The body of a rack power strip carries a 429 mm row of outlet modules, which slide in from its ends, and spans rack screws 465 mm apart. Measured from the front and from mid-height, the modules have faces 38.6 high and 1.4 deep, then flanges 41.4 high down to 2.7. Their bodies reach 20.5 to either side, their backs at 19.1 need a rest between 17 and 19 out, their hooks (19.2 to 20.2 out, 20.5 deep) must tie the side walls together, and insulated live parts 28.2 wide reach 42.3 deep; at each end two 3.5 mm thread-forming screws enter 11 mm, 17 out and 22 deep, and an M4 earth stud stands in the back 9.5 mm from one end. It takes 150 N inward or 100 N sideways at any outlet, may be 44.45 mm high and deep and weigh 0.3 kg, and is needed 50,000 times a year, for dry rooms.

A constant section with lips, rests and screw holes all along it calls for an extrusion, and the mass limit for aluminium. I use 6063-T6 with 1.3 mm walls, sawn and drilled.

The section is 44 mm square. Lips 1.2 mm thick leave a mouth of 39.2, so each holds 1.1 mm of a 41.4 flange. The track behind them is 42 high.

The screws need metal 17 mm out, and the modules need a rest there too, so one port does both. Its core is 2.8 mm for the 3.5 screw, and its front face lies at 19.3. A 1.5 mm slit keeps the port open, which spares the die a closed hollow. Between port and wall runs a groove 1.7 wide and 1.6 deep for the hooks.

At mid-span, 150 N gives 17.4 Nm. With about 38,000 mm4 and 27 mm to the lips, that is 12 MPa.

The part in FreeCAD (millimetres):

```python
"""Housing."""

import FreeCAD as App
import Part
from FreeCAD import Vector

SIDE, CORNER_R = 44, 1
HOUSING_L = 429
ALU_WALL = 1.3
MOUTH, LIP_T = 39.2, 1.2
TRACK_H, TRACK_T = 42, 2  # grooves behind the lips, for the modules' flanges
SCREW_R = 17  # end screws, from the middle of the section
PORT_D, PORT_OUT, PORT_SLIT = 2.8, 5.4, 1.5  # screw ports; their front faces back the modules
RAIL_W, RAIL_DEEP, RAIL_R = 1.7, 1.6, 0.7  # a groove between each port and its wall, for the sockets' hooks
STUD_X = 205
STUD_D = 4
MID = SIDE / 2
BACK = SIDE - ALU_WALL
RAIL_Y = MID - ALU_WALL - RAIL_W
END_X = -HOUSING_L / 2


def bar(width, height, z, y=0):
    return Part.makeBox(HOUSING_L, width, height, Vector(END_X, y - width / 2, z - height / 2))


def rounded_bar(width, height, radius, z, y=0):
    box = bar(width, height, z, y)
    return box.makeFillet(radius, [e for e in box.Edges if e.BoundBox.XLength > 1])


housing = (
    rounded_bar(SIDE, SIDE, CORNER_R, MID)
    .cut(rounded_bar(SIDE - 2 * ALU_WALL, BACK - LIP_T, 0.4, (LIP_T + BACK) / 2))
    .cut(rounded_bar(TRACK_H, TRACK_T, 0.25, LIP_T + TRACK_T / 2))
    .cut(bar(MOUTH, 4 * LIP_T, 0))
)

port_root = MID - ALU_WALL / 2
root_front = Vector(END_X, port_root, MID - PORT_OUT / 2)
arc_front = Vector(END_X, SCREW_R, MID - PORT_OUT / 2)
arc_tip = Vector(END_X, SCREW_R - PORT_OUT / 2, MID)
arc_back = Vector(END_X, SCREW_R, MID + PORT_OUT / 2)
root_back = Vector(END_X, port_root, MID + PORT_OUT / 2)
outline = Part.Wire([
    Part.LineSegment(root_front, arc_front).toShape(),
    Part.Arc(arc_front, arc_tip, arc_back).toShape(),
    Part.LineSegment(arc_back, root_back).toShape(),
    Part.LineSegment(root_back, root_front).toShape(),
])
port = Part.Face(outline).extrude(Vector(HOUSING_L, 0, 0))
housing = housing.fuse(port).fuse(port.mirror(Vector(0, 0, 0), Vector(0, 1, 0)))

slit_y = SCREW_R - PORT_OUT / 2
rail_mid = RAIL_Y + RAIL_W / 2
for side in (-1, 1):
    bore = Part.makeCylinder(PORT_D / 2, HOUSING_L, Vector(END_X, side * SCREW_R, MID), Vector(1, 0, 0))
    slit = bar(PORT_OUT, PORT_SLIT, MID, side * slit_y)
    rail = rounded_bar(RAIL_W, 2 * RAIL_DEEP, RAIL_R, MID - PORT_OUT / 2, side * rail_mid)
    housing = housing.cut(bore).cut(slit).cut(rail)
housing = housing.removeSplitter()


def nearest_edge(shape, point):
    return min(shape.Edges, key=lambda e: e.CenterOfMass.distanceToPoint(point))


for y, z, radius in (
    (MOUTH / 2, 0, 0.3),
    (MOUTH / 2, LIP_T, 0.3),
    (RAIL_Y, MID - PORT_OUT / 2, 0.25),
    (MID - ALU_WALL, MID + PORT_OUT / 2, 0.4),
):
    corners = [nearest_edge(housing, Vector(0, -y, z)), nearest_edge(housing, Vector(0, y, z))]
    housing = housing.makeFillet(radius, corners)

stud_hole = Part.makeCylinder(STUD_D / 2, 2 * ALU_WALL, Vector(STUD_X, 0, SIDE), Vector(0, 0, -1))
result = housing.cut(stud_hole)
Part.show(result)
```
